A 1,400 rpm motor drives a vacuum pump in line through a rubber spider, and one hub design is wanted for both shafts, two to a pump and 10,000 a year. Each shaft is 14 mm across with a round-ended 5 mm key, at least 16 mm long and 2 mm proud; the hubs are pushed home against shaft shoulders that face each other 59 mm apart, and must then stay there. Between them sits the spider, 10 mm thick and 39 mm across, with four arms 10 mm wide on a 22 mm centre ring, which needs 0.5 mm of axial freedom at each face; torque is 2.5 N·m running and 6.3 N·m at the start, the air is dry room air, and a 60 mm diameter is free round the shafts.

With 59 mm between the shoulders and 11 mm for the spider and its freedom, each hub body is (59 - 11) / 2 = 24 mm long.

Two jaws, 10 mm high, fill opposite quarters of a 40 mm flange. An identical hub facing it fills the other two, so one part serves both shafts. The jaws' inner corners are cut off 11.3 mm from the axis to clear the spider's ring. At the start each jaw pushes with 6,300 / (2 × 15) = 210 N, or about 2.8 MPa on the rubber.

I turn the hub from free-cutting steel, mill the jaws and zinc-plate it. The keyway runs right through and comes out between the jaws, so a broach can pass. The key carries 6,300 / 7 = 900 N on about 11 × 2 mm, some 41 MPa, which is light for steel.

An M5 set screw over the key stops the hub creeping off its shoulder. The 28 mm boss leaves 4.7 mm of metal above the keyway for its thread.

The part in CadQuery (millimetres):

```python
"""Coupling hub."""

import cadquery as cq

SHAFT_D = 14
KEY_W = 5
KEYWAY_R = 9.3
HUB_D = 40
HUB_BOSS_D = 28
HUB_BOSS_L = 19
HUB_L = 24
JAW_H = 10
ARM_W = 10
JAW = [(ARM_W / 2, 21), (ARM_W / 2, 11), (11, ARM_W / 2), (21, ARM_W / 2), (21, 21)]

hub = (
    cq.Workplane("XZ")
    .polyline([
        (SHAFT_D / 2, 0), (HUB_BOSS_D / 2 - 0.5, 0), (HUB_BOSS_D / 2, 0.5), (HUB_BOSS_D / 2, HUB_BOSS_L),
        (HUB_D / 2, HUB_BOSS_L), (HUB_D / 2, HUB_L), (SHAFT_D / 2, HUB_L),
    ])
    .close()
    .revolve(360, (0, 0, 0), (0, 1, 0))
)

top = cq.Workplane("XY", origin=(0, 0, HUB_L))
jaw = top.polyline(JAW).close().extrude(JAW_H).intersect(top.circle(HUB_D / 2).extrude(JAW_H))
hub = hub.union(jaw).union(jaw.rotate((0, 0, 0), (0, 0, 1), 180))

keyway = cq.Workplane("XY").box(KEYWAY_R, KEY_W, HUB_L, centered=(False, True, False))
hub = hub.cut(keyway)

# set screw over the key
set_screw = cq.Workplane("YZ", origin=(HUB_BOSS_D / 2, 0, HUB_BOSS_L / 2)).circle(5 / 2).extrude(-7)
hub = hub.cut(set_screw)

result = hub
```
